In a microwave transformer, each side of a coil passes through a window in the earthed core. Design the insulation between the coil and the iron round it.

- The coil's side is 29 mm high and 15.5 mm deep, with its outer edges rounded to 0.76 mm.
- The core is 60 mm long in the direction of the wires.
- Iron lies 1.85 mm from the coil's outer face. Above and below the high-voltage coil, iron faces stand 30.52 mm apart.
- The coil's inner face is insulated by another part.
- The high-voltage coil carries 2100 V r.m.s. Its winding starts at the inner face with that end earthed to the core, so the voltage rises toward the outer face. The low-voltage coil runs on 120 V mains with neither end earthed to the core; it has the same size and may use the same part.
- At the core's ends, keep at least 8 mm of surface between bare iron and coil.
- Windings may reach 150 °C. The assembly is varnished.
- Two coils with two sides each make four pieces a transformer, 800 a year.

Three faces of the coil look at iron, so I fold one channel round them. Separate strips would leave open joints at the very edges where the field is strongest.

Aramid paper stands the 150 °C and takes up varnish. Here it is 0.76 thick, which fills the space above and below the coil: 29 + 2 x 0.76 = 30.52. The peak voltage across it is 2100 x 1.41 = 2970 V, or 3.9 kV/mm. Beside the coil, 1.09 of the gap is left over, so coil and wrap go in without scraping.

The channel is 29 high inside, and its lips cover the coil's full depth of 15.5. At the coil's inner face only the lips' 0.76 edge parts it from the iron. No spark will jump that: the high-voltage winding is close to earth there, and the low-voltage one has at most 120 x 1.41 = 170 V, or 0.22 kV/mm, where air stands about 3. The inside radius of 0.76 follows the coil's edges. Its length is 76, so it stands 8 out of the core at each end and gives the surface distance asked to the coil's outer layers, where the voltage is high. The inner layers miss it: round the lips' edge they have 0.76 of surface, not 8. To meet it, each coil must be wound on a moulded bobbin that stands 150 °C, with flanges as deep as the coil and in one piece with an inner wall, which replaces the part at the inner face. The winding must be lower by the two flanges, so that the whole stays 29 high and fits this channel.

The blank is cut by guillotine, because a laser would char the edges, and carbon there could lead current round the paper. It is folded hot over a form, so that it keeps its shape until the varnish sets.

The part in CadQuery (millimetres):

```python
"""Coil wrap. Channel that parts a coil from the iron round it; the origin is in the middle of the coil's outer face."""

import cadquery as cq

CORE_STACK = 60
COIL_H = 29
COIL_BUILD = 15.5
PAPER_T, PAPER_LAP = 0.76, 8  # aramid paper round the coils in the windows, and how far it stands out of the core


def block(width, height, r):
    """A block from the open side of the channel towards +x, its two far edges rounded."""
    return (
        cq.Workplane("XY", origin=(-COIL_BUILD, 0, 0))
        .box(width, length, height, centered=(False, True, True))
        .edges("|Y and >X")
        .fillet(r)
    )


t, length = PAPER_T, CORE_STACK + 2 * PAPER_LAP
wrap = block(COIL_BUILD + t, COIL_H + 2 * t, 2 * t).cut(block(COIL_BUILD, COIL_H, t))

result = wrap
```
